- Fixed body of a small drone motor: carries the rotor's bearings and the wound core, and bolts to the arm. Heights are from the mounting face; x points at one arm screw.
- Arm: flat and solid; four M2 screws on a 9 mm circle, at 0, 90, 180 and 270 degrees, entering 2 mm.
- Two ball bearings, 5 mm outside, 2.5 mm wide, at heights 1.5 to 4.0 and 6.7 to 9.2. The lower takes 3 N upward, the upper takes crash blows downward.
- Core: 6.2 mm bore, heights 4.7 to 8.7, reaction torque 0.03 N m. Its heat should reach the arm.
- A 3 mm clip slides in sideways at height 1.0 to 1.3.
- Three sleeved joints, 1.5 mm thick, start at x = 3.1, centred at y = -2.8, -4.3 and -5.8 and height 2.25. Their leads leave along +x, and a shrunk sleeve 0.2 mm thick must hold them against a pull.
- Coils come down to height 3.1. The bell, 18.6 mm across, turns above 4.4.
- Wet grass, grit. 20,000 a year.

The bearings must line up, so one tube holds both, with the seats bored in one chucking. Between them a step with a 4.3 mm bore stops both outer races: lift lands on one side, blows on the other.

The material is aluminium 6061-T6, which is light, carries heat to the arm and anodises against wet. The tube is 6.12 mm outside, leaving 0.08 mm on the diameter for adhesive. Torque puts only 9.8 N on 77 mm² of bond, or 0.13 MPa. A 6.8 mm shoulder sets the core's height and still clears the screw holes.

The foot is four 4 mm wide lobes, 2 mm thick, which gives the screws their full 2 mm of thread. A channel 3.4 mm wide and 1.4 mm high runs between the lobes for the clip.

A shelf 1.5 mm high carries the joints and runs on as a tab. Its underside is raised 0.5 mm so that the sleeve clears the arm, and a lip 0.3 mm deep at its end stops the sleeve sliding off.

The model, in FreeCAD:

```python
"""Base."""

import FreeCAD as App
import Part
from FreeCAD import Vector
from math import asin, cos, sin, sqrt

HEIGHT = 13.2  # mounting face to propeller seat
SCREW_D = 2
MOUNT_PCD = 9  # drone arm, 4 x M2 on a 9 mm circle
CAP_H = 3.8
SPIGOT_H = 0.7
BOSS_Z = -3.4
STACK = 4
STATOR_BORE = 6.2
FOOT_D, LOBE_W = 13, 4
FOOT_H, FOOT_FILLET = 2, 2.2  # the drone's screws enter 2, and 2.5 at most, with threadlocker
STACK_BOND = 0.08  # room for adhesive and for the punched bore's scatter, on a diameter
SHOULDER_D, TUBE_EDGE = 6.8, 0.15
BEARING_SEAT, STEP_BORE = 4.99, 4.3  # N7 for MR52ZZ bearings
MOUTH_D, MOUTH_L = 5.2, 0.2  # a cone leads each bearing into its seat
TAB_Y, TAB_END, NOTCH_R = -4.3, 9.5, 0.8  # beside a lobe, so that the joints lie clear of its screw
TAB_Z, TAB_TOP = 0.5, 1.5  # the sleeve clears the drone's arm, and the joints the windings
LIP_L, LIP_Z = 0.3, 0.2  # under the tab's end; the sleeve shrinks in behind it
CHANNEL_W, CHANNEL_H, CHANNEL_ANGLE = 3.4, 1.4, 45  # room for the clip to slide in
SHAFT_L = 17
SHAFT_PROUD = 4.1
COLLAR_T = 0.6
BEARING_W = 2.5
WASHER_T = 0.2
CLIP_T = 0.3
GROOVE_LAND = 0.6
END_PLAY = 0.1
LEAD_D = 1.1
SLEEVE_T = 0.2
STACK_Z = HEIGHT - CAP_H - SPIGOT_H - STACK
TUBE_TOP = HEIGHT + BOSS_Z - COLLAR_T
SHAFT_Z = HEIGHT + SHAFT_PROUD - SHAFT_L
CLIP_Z = SHAFT_Z + GROOVE_LAND + END_PLAY
BEARING_ZS = (CLIP_Z + CLIP_T + WASHER_T, TUBE_TOP - BEARING_W)
TUBE_D = STATOR_BORE - STACK_BOND
LIP_X = TAB_END - LIP_L
SLEEVED_D = LEAD_D + 2 * SLEEVE_T
LANES = (TAB_Y + SLEEVED_D, TAB_Y, TAB_Y - SLEEVED_D)
NOTCH_Y = LANES[0] + NOTCH_R
NOTCH_X = MOUNT_PCD / 2 + sqrt((LOBE_W / 2 + NOTCH_R) ** 2 - NOTCH_Y ** 2)


def prism(curves, height):
    wire = Part.Wire([curve.toShape() for curve in curves])
    return Part.Face(wire).extrude(Vector(0, 0, height))


def lobes():
    r, c = LOBE_W / 2, (FOOT_D - LOBE_W) / 2
    slot = prism([
        Part.LineSegment(Vector(-c, -r, 0), Vector(c, -r, 0)),
        Part.Arc(Vector(c, -r, 0), Vector(c + r, 0, 0), Vector(c, r, 0)),
        Part.LineSegment(Vector(c, r, 0), Vector(-c, r, 0)),
        Part.Arc(Vector(-c, r, 0), Vector(-c - r, 0, 0), Vector(-c, -r, 0)),
    ], FOOT_H)
    cross = slot.fuse(slot.rotated(Vector(0, 0, 0), Vector(0, 0, 1), 90)).removeSplitter()
    inner = [
        e for e in cross.Edges
        if max(abs(e.CenterOfMass.x), abs(e.CenterOfMass.y)) < 0.75 * LOBE_W
    ]
    return cross.makeFillet(FOOT_FILLET, inner)


def foot():
    """Four lobes; a shelf between two of them carries the joints, and runs on as the tab that the leads are strapped to."""
    lobe_r, lobe_c = LOBE_W / 2, MOUNT_PCD / 2
    # where the notch touches one lobe, and the fillet under the tab the other
    notch_k = lobe_r / (lobe_r + NOTCH_R)
    fillet_k = lobe_r / (lobe_r + FOOT_FILLET)
    fillet_dy = LANES[-1] - FOOT_FILLET + lobe_c
    fillet_x = sqrt((lobe_r + FOOT_FILLET) ** 2 - fillet_dy ** 2)
    half = asin(fillet_x / (lobe_r + FOOT_FILLET)) / 2  # half the fillet's angle

    centre = Vector(0, 0, 0)
    lobe = Vector(lobe_c, 0, 0)
    notch_start = Vector(lobe_c + notch_k * (NOTCH_X - lobe_c), notch_k * NOTCH_Y, 0)
    notch_mid = Vector(NOTCH_X - NOTCH_R, NOTCH_Y, 0)
    notch_end = Vector(NOTCH_X, LANES[0], 0)
    tab_upper = Vector(TAB_END, LANES[0], 0)
    tab_lower = Vector(TAB_END, LANES[-1], 0)
    fillet_start = Vector(fillet_x, LANES[-1], 0)
    fillet_mid = fillet_start + Vector(-sin(half), cos(half) - 1, 0) * FOOT_FILLET
    fillet_end = Vector(fillet_k * fillet_x, fillet_k * fillet_dy - lobe_c, 0)
    inside = Vector(0, TAB_Y, 0)
    shelf = prism([
        Part.LineSegment(centre, lobe),
        Part.LineSegment(lobe, notch_start),
        Part.Arc(notch_start, notch_mid, notch_end),  # the sleeve passes between tab and lobe
        Part.LineSegment(notch_end, tab_upper),
        Part.LineSegment(tab_upper, tab_lower),
        Part.LineSegment(tab_lower, fillet_start),
        Part.Arc(fillet_start, fillet_mid, fillet_end),
        Part.LineSegment(fillet_end, inside),
        Part.LineSegment(inside, centre),
    ], TAB_TOP)
    return lobes().fuse(shelf).removeSplitter()


shoulder = Part.makeCylinder(SHOULDER_D / 2, STACK_Z)
tube = Part.makeCylinder(TUBE_D / 2, TUBE_TOP)
tube = tube.makeChamfer(TUBE_EDGE, [e for e in tube.Edges if e.CenterOfMass.z > TUBE_TOP - TUBE_EDGE])

# two seats, the step between them, and their mouths
mouth, seat, step, lower, upper = MOUTH_D / 2, BEARING_SEAT / 2, STEP_BORE / 2, BEARING_ZS[0] + BEARING_W, BEARING_ZS[1]
profile = [(0, 0), (mouth, 0), (mouth, CHANNEL_H), (seat, CHANNEL_H + MOUTH_L), (seat, lower), (step, lower),
           (step, upper), (seat, upper), (seat, TUBE_TOP - MOUTH_L), (mouth, TUBE_TOP), (0, TUBE_TOP), (0, 0)]
bore = Part.Face(Part.makePolygon([Vector(r, 0, z) for r, z in profile]))
bore = bore.revolve(Vector(0, 0, 0), Vector(0, 0, 1), 360)
channel = Part.makeBox(FOOT_D, CHANNEL_W, CHANNEL_H, Vector(-FOOT_D / 2, -CHANNEL_W / 2, 0))
hollow = bore.fuse(channel).rotated(Vector(0, 0, 0), Vector(0, 0, 1), CHANNEL_ANGLE)

base = foot().multiFuse([shoulder, tube]).removeSplitter().cut(hollow)
for end, depth in (TAB_END, LIP_Z), (LIP_X, TAB_Z):
    base = base.cut(
        Part.makeBox(end - FOOT_D / 2, LOBE_W, depth, Vector(FOOT_D / 2, TAB_Y - LOBE_W / 2, 0))
    )
for x, y in (1, 0), (0, 1), (-1, 0), (0, -1):
    base = base.cut(Part.makeCylinder(SCREW_D / 2, FOOT_H, Vector(x, y, 0) * (MOUNT_PCD / 2)))

result = base.removeSplitter()
Part.show(result)
```
